Six of these gears work in the second and third reduction stages of a food grater's drive, which makes 300,000 a year. Each meshes with a hardened 18-tooth sun and a fixed 60-tooth nylon ring (module 1, 20° pressure angle, 0.15 mm backlash shared equally by the two gears of a mesh), and turns at up to 2,300 rpm on a pin 19.5 mm from the sun's axis, through a pressed-in plain bush 7 mm outside and 5 mm long. It has 9.5 mm between its end faces' neighbours, runs in grease, and carries 103 N at each mesh in normal work and 300 N when the cutter jams.

Sun and ring fix the tooth count: (60 - 18) / 2 = 21. The face is 9 mm wide, which leaves 0.25 mm at each end of the 9.5 mm space.

The jam load decides the material. Root stress is about 300 / (9 x 1 x 0.33) = 101 MPa, more than acetal stands but little for steel. Case-hardened 16MnCr5 also suits the mesh with a hardened sun.

The blank is headed, drilled, and hobbed on its own bore so that teeth and bore run true, then case-hardened. The bore is ground to 7 mm for the bush, and a 0.3 mm chamfer at each end leads the bush in. There are 5.75 mm of steel between bore and tooth roots, so pressing in the bush hardly spreads the teeth. Each tooth is 0.075 mm thinner than standard, this gear's half of the backlash.

The part in OpenSCAD (millimetres):

```openscad
// Planet.

$fn = 96;

MODULE = 1;
PLANET = 21;
FACE = 9;
BACKLASH = 0.15;
BUSH_D = 7;
LEAD = 0.3;

ARC_STEPS = 8; // facets in each arc of the outline
EPS = 0.01;

function polar(r, angle) = r * [cos(angle), sin(angle)];

function centre(a, b, c) =
    let (u = b - a, v = c - a)
    a + [v.y * (u * u) - u.y * (v * v), u.x * (v * v) - v.x * (u * u)] / (2 * cross(u, v));

// The arc from a through b to c, without c itself.
function arc(a, b, c) =
    let (
        o = centre(a, b, c),
        p = a - o,
        q = c - o,
        start = atan2(p.y, p.x),
        sweep = atan2(cross(p, q), p * q)
    )
    [for (i = [0 : ARC_STEPS - 1]) o + polar(norm(p), start + sweep * i / ARC_STEPS)];

// The outline of 20 degree involute teeth, one of them on +x.
module teeth(count, thinner, addendum = 1, dedendum = 1.25) {
    pitch = MODULE * count / 2;
    base = pitch * cos(20);
    tip = pitch + addendum * MODULE;
    root = pitch - dedendum * MODULE;

    function involute(r) = tan(acos(base / r)) - acos(base / r) * PI / 180;
    function half(r) =
        ((PI * MODULE / 2 - thinner) / (2 * pitch) + involute(pitch) - involute(max(r, base))) * 180 / PI;

    flank = [for (r = [root, pitch - 0.2, tip]) [r, -half(r)]];
    tooth = [
        each flank,
        [tip, 0],
        for (i = [2 : -1 : 0]) [flank[i][0], -flank[i][1]],
        [root, 180 / count]
    ];
    points = [for (k = [0 : count - 1]) for (p = tooth) polar(p[0], p[1] + k * 360 / count)];

    polygon([
        for (k = [0 : 2 : len(points) - 1])
            each arc(points[k], points[k + 1], points[(k + 2) % len(points)])
    ]);
}

// The bush's hole, with a lead at both ends.
module bore() {
    r = BUSH_D / 2;
    rotate_extrude()
        polygon([
            [0, -EPS],
            [r + LEAD + EPS, -EPS],
            [r, LEAD],
            [r, FACE - LEAD],
            [r + LEAD + EPS, FACE + EPS],
            [0, FACE + EPS]
        ]);
}

module planet() {
    difference() {
        linear_extrude(FACE)
            teeth(PLANET, BACKLASH / 2);
        bore();
    }
}

planet();
```
